Under a microscope stage, a rider racks the condenser up and down. The part wanted here holds the condenser on the rider, and a filter carrier beside it.

Datum: optical axis; top face of the rider z = 0; y towards the rider.
- Rider: 17 mm wide, with an upright step at y = 38.4 and M3 threads at (±4.3, 33.5).
- Condenser: a 36.8 mm sleeve, put in from below. Its flange, 42 mm across, seats at z = 0.
- The user locks it with an M4 screw along +x at z = 4. The screw's 8 mm knob starts 32.9 mm from the axis.
- Filter post: M4, 7 mm long, with an 8 mm shoulder, from below at (-27, 22).
- At the top of the travel the stage is 9 mm above z = 0.
- Hand forces only. 300 a year.

Headroom decides the thickness. At 8 mm the ring stays 1 mm below the stage, takes the whole thread of the filter post, and leaves 2 mm of metal above and below the lock screw.

Everything lies in one plan, so I mill it from flat brass, and the sleeve bore and both seats come out square to each other. The ring is 46 mm across, a wall of 4.6 mm round the sleeve, and wider than the condenser's flange.

Three limbs leave it. The tongue to the rider is as wide as the rider and ends flat against its step, which squares the ring without dowels. Its two screw heads sink in counterbores 3 mm deep, so nothing stands up towards the stage. The boss for the lock screw reaches x = 31, giving 12.6 mm of thread and stopping 1.9 mm short of the knob. The arm for the post is 10 mm wide, so its round end fully backs the 8 mm shoulder. Corners of 3.2 mm suit an ordinary cutter.

The part in build123d (millimetres):

```python
"""Condenser ring."""

from build123d import *

CLEAR = {1.6: 1.8, 2: 2.3, 2.5: 2.8, 3: 3.4, 4: 4.5, 5: 5.5}
SPOT = {1.6: 3.3, 2: 4.1, 2.5: 5, 3: 6, 4: 7.5, 5: 9.5}  # counterbores
RIDER_W = 17
CHANNEL_Y = 38.4
RING_T, RING_R, SLEEVE_D, RING_BOSS = 8, 23, 36.8, 31  # condenser sleeve of 36.8
RING_SCREWS, RING_GRIP = [(x, 33.5) for x in (-4.3, 4.3)], 5
SWING_AT = (-27, 22)
X = Vector(1, 0, 0)
Z = Vector(0, 0, 1)
CUT = Mode.SUBTRACT


def frame(at, along, x_dir=None):
    return Plane(origin=at, x_dir=x_dir, z_dir=along).location


def rod(d, at, along, length, mode=Mode.ADD):
    with Locations(frame(at, along)):
        Cylinder(d / 2, length, align=(Align.CENTER, Align.CENTER, Align.MIN), mode=mode)


def hole(d, at, along, depth):
    rod(d, at, along, depth, CUT)


def sunk(d, at, along, through, depth):
    """Clearance hole and counterbore for a cheese head screw."""
    hole(CLEAR[d], at, along, through)
    hole(SPOT[d], at, along, depth)


def arm(to, width):
    """A sketch of an arm with a round end, from the axis to a point."""
    SlotCenterPoint(Vector(to) / 2, to, width)


def blend(sketch, r, radius):
    """Rounds the corners in which arms leave a ring of radius r."""
    fillet([v for v in sketch.vertices() if abs(Vector(v.X, v.Y).length - r) < 1e-4 and abs(v.Y) > 1e-4], radius)


with BuildPart() as ring:
    with BuildSketch() as plan:
        Circle(RING_R)
        Rectangle(RIDER_W, CHANNEL_Y, align=(Align.CENTER, Align.MIN))
        Rectangle(RING_BOSS, 9, align=(Align.MIN, Align.CENTER))
        arm(SWING_AT, 10)
        blend(plan, RING_R, 3.2)
        Circle(SLEEVE_D / 2, mode=CUT)
    extrude(amount=RING_T)
    for x, y in RING_SCREWS:
        sunk(3, (x, y, RING_T), -Z, RING_T, RING_T - RING_GRIP)
    hole(4, (*SWING_AT, 0), Z, RING_T)
    hole(4, (RING_BOSS, 0, RING_T / 2), -X, 14)

result = ring.part
```
